- Stiffens the plastic hull flange of a small floating robot from below and passes float and rope loads into it.
- Datum: hull centre, X lengthwise, bow at -X.
- Hull flange above: six-sided, 262 wide, 342 across its 45 degree edges, corners R70. The hull's body comes down through the middle, reaching 107 from the centre line, 148 square to the slanting edges and 193.3 from the centre at the bow and stern tips. The flange's underside is faced flat for the frame to 19.5 inside the flange edge; within that line it stands 0.4 proud.
- 32 M4 standoffs with 7.1 mm bodies, evenly spaced 9 inside the flange edge, must be held fast.
- Float brackets: M6 bolts at (±135.8, ±127.3) and (±181, ±82).
- Lifting eyes, M5: (-225, 0) and (158.4, ±104.7).
- Worst load: 250 N upward on one bracket, 208 from the centre square to the slanting edge and 51 to one side of the middle between its bolts. The closed lid shares it.
- Fresh water, outdoors; ten a year.

A flat ring with lugs does the whole job, so it is one laser-cut blank of 5 mm 5052, painted against the water. No bend or weld is needed.

The outer edge follows the flange and grows a 96 mm wide lug at each pair of M6 bolts and a 26 mm one at the bow eye. The 250 N acts 37 mm beyond the flange edge; on a lug section of 96 x 5 that bends to 250 × 37 / 400 = 23 MPa. Acting 51 off the middle, it also twists the lug, to 3 × 250 × 51 / (96 × 25) = 16 MPa. R8 blends ease the lug roots.

The ring is 19 wide, which leaves 4 to 5 mm along the sides and slanting edges of the hull's body, but only 193.8 - 193.3 = 0.5 mm at the bow and stern tips. Nor can it grow inward elsewhere: the faced seat ends 19.5 - 19 = 0.5 mm beyond the ring's inner edge all round, and a wider ring would ride on the 0.4 mm step there. Beside the standoff holes between the lugs only 11.9 mm of metal remains, and there the ring twists. That is its weak place, and the reason it relies on the closed lid for the full load. The standoffs clinch into plain 7.1 holes, so nothing has to be tapped.

CAD program (CadQuery, mm):

```python
"""Flange frame. Backs the lower flange, carries the standoffs and takes the loads of floats and ropes."""

import math
import cadquery as cq

ROOT2 = math.sqrt(2)
QUARTERS = [(-1, -1), (-1, 1), (1, -1), (1, 1)]
CLEAR = {2: 2.4, 3: 3.4, 4: 4.5, 5: 5.5, 6: 6.6}  # clearance holes, ISO 273 medium
FLANGE = (131, 171, 70)
SCREW_INSET = 9
SCREWS_A_QUARTER = 8
FRAME_T, FRAME_W = 5, 19
SPACER_D = 7.1
ARM_SHIFT = 38
LUG_REACH, LUG_W, LUG_R, LUG_BLEND = 200, 96, 10, 8
LUG_BOLT_REACH, LUG_BOLT_Y = 186, 32
BOW_EYE_X, BOW_LUG_W = -225, 26


def hexagon(size, inset=0.0):
    """The hull's six-sided outline, moved in by inset."""
    half, slant, radius = (v - inset for v in size)
    tip = slant * ROOT2
    points = [(-tip, 0), (half - tip, -half), (tip - half, -half), (tip, 0), (tip - half, half), (half - tip, half)]
    return cq.Workplane().polyline(points).close().extrude(FRAME_T).edges("|Z").fillet(radius)


def arm(sx, sy, reach=0.0, across=0.0):
    """A place on a float arm, X pointing outward; across counts toward the hull's long side."""
    t = ARM_SHIFT - across
    return cq.Location((sx * (reach + t) / ROOT2, sy * (reach - t) / ROOT2, 0), (0, 0, math.degrees(math.atan2(sy, sx))))


def spot(place):
    return place.toTuple()[0][:2]


def flange_holes():
    """The flange screws, evenly spaced all round, one on each tip."""
    half, slant, radius = (v - SCREW_INSET for v in FLANGE)
    tip = (slant - radius) * ROOT2
    side = tip - (half - radius)
    lean = radius / ROOT2
    quarter = (
        cq.Workplane()
        .moveTo(0, half)
        .lineTo(side, half)
        .radiusArc((side + lean, half - radius + lean), radius)
        .lineTo(tip + lean, lean)
        .radiusArc((tip + radius, 0), radius)
        .wire()
        .val()
    )
    run = sorted((quarter.positionAt(k / SCREWS_A_QUARTER) for k in range(SCREWS_A_QUARTER + 1)), key=lambda p: p.x)
    half_turn = [(round(p.x, 2), round(p.y, 2)) for p in run] + [(round(p.x, 2), -round(p.y, 2)) for p in run[-2:0:-1]]
    return half_turn + [(-x, -y) for x, y in half_turn]


FLANGE_HOLES = flange_holes()
LUG_HOLES = [spot(arm(*q, LUG_BOLT_REACH, s * LUG_BOLT_Y)) for q in QUARTERS for s in (-1, 1)]
EYE_HOLES = [(BOW_EYE_X, 0), *(spot(arm(1, sy, LUG_BOLT_REACH)) for sy in (-1, 1))]


def lugged_outline():
    """The lower flange with its four arm lugs and the bow lug."""
    outline = hexagon(FLANGE)
    lug = cq.Workplane().center(-LUG_W / 2, 0).rect(LUG_W, LUG_W).extrude(FRAME_T).edges("|Z").fillet(LUG_R)
    for q in QUARTERS:
        outline = outline.union(cq.Workplane(obj=lug.val().moved(arm(*q, LUG_REACH))))
    bow_lug = cq.Workplane().center(BOW_EYE_X + BOW_LUG_W, 0).slot2D(3 * BOW_LUG_W, BOW_LUG_W).extrude(FRAME_T)
    outline = outline.union(bow_lug)

    # where the lugs' sides leave the flange, to within the blend radius
    roots = [spot(arm(*q, FLANGE[1], s * LUG_W / 2)) for q in QUARTERS for s in (-1, 1)]
    roots += [(BOW_EYE_X + BOW_LUG_W / 2, s * BOW_LUG_W / 2) for s in (-1, 1)]
    return (
        outline.edges("|Z")
        .filter(lambda e: any(math.dist(e.Center().toTuple()[:2], p) < LUG_BLEND for p in roots))
        .fillet(LUG_BLEND)
    )


frame = lugged_outline().cut(hexagon(FLANGE, FRAME_W))
for holes, diameter in ((FLANGE_HOLES, SPACER_D), (LUG_HOLES, CLEAR[6]), (EYE_HOLES, CLEAR[5])):
    frame = frame.faces(">Z").workplane(origin=(0, 0, 0)).pushPoints(holes).hole(diameter)

result = frame
```
